Round laminate tubes, 29.9 mm outside, are held in half-round metal saddles on a drone. We need the other half of that clamp.

Measured from the tube's axis: the saddle's flat faces stop 0.5 mm short of it, and M3 threads stand 21 mm to each side. The saddle is 8 mm wide along the tube, with 10 mm free, and 54 mm is free across. The screws are tightened to 0.6 N m, about 1,000 N each. In service, two clamps share a motor's thrust of 105 N and its torque of 4 N m. Inside the tube there may be a metal plug, but the laminate must still not be pinched at an edge. The clamps are opened for repairs and live in rain. An aircraft takes sixteen, so 1,600 a year.

Screw force, not thrust, loads this part: each ear takes 1,000 N. It should be light, reusable and cheap at 1,600 a year. I use 6061-T6, milled as a profile on a carrier that is then faced away, so one clamping yields the whole profile.

The seat is bored to 30 mm, so it lies round the 29.9 mm tube without an edge biting. The band is 2.5 mm thick and 8 mm wide, like the saddle.

The ears are 5 mm thick. The screw pulls 3.5 mm outside the band: 3.5 N m on 33 mm³ is 105 MPa at the ear's root, against a yield of 276. The thinner band is the weak spot: where it leaves the ear, its middle lies 6 mm inside the screw's axis, so alone it would take 6 N m on 8.3 mm³, or 720 MPa, 2.6 times the yield. It relies on leaning on the tube there, so the tightening is to be tested, for a bent band and for a marked tube. The ears stop 0.5 mm short of the tube's centre, which leaves 1 mm to the saddle, so the clamp closes on the tube.

Holes are 3.4 mm. The corners between ears and band are rounded to 2.1 mm for a 4 mm cutter, and tumbling breaks the edges. Black anodising then guards the aluminium in the rain, where it meets stainless screws and the laminate's carbon.

The outer corners stay square, so the flat runs 3 mm outside the screw's axis, where a 5.5 mm head needs 2.75 mm. Rounded to 2.1 mm too, they would leave it 0.9 mm, and the head would seat on one side and bend the screw. Tumbling may therefore break at most 0.2 mm off these corners.

The model, in OpenSCAD:

```openscad
// Strap.

$fn = 96;

clamp_bore = 30;
corner_r = 2.1; // inside corners take a 4 mm cutter
strap_w = 8;
strap_wall = 2.5;
strap_ear = 5;
strap_span = 48;
strap_screw_y = 21; // screws at 0.6 N m
strap_gap = 0.5;
m3_clear = 3.4;
eps = 0.01;

module outline() {
    difference() {
        // The outer corners stay square, as the screws' heads seat there
        offset(r = -corner_r) offset(delta = corner_r) {
            circle(r = clamp_bore / 2 + strap_wall);
            square([strap_span, 2 * (strap_gap + strap_ear)], center = true);
        }
        circle(r = clamp_bore / 2);
        translate([-strap_span / 2 - eps, strap_gap - strap_span])
            square([strap_span + 2 * eps, strap_span]);
    }
}

module strap() {
    difference() {
        rotate([90, 0, 90])
            linear_extrude(strap_w, center = true)
                outline();
        for (y = [strap_screw_y, -strap_screw_y])
            translate([0, y, strap_gap - eps])
                cylinder(d = m3_clear, h = strap_ear + 2 * eps);
    }
}

strap();
```
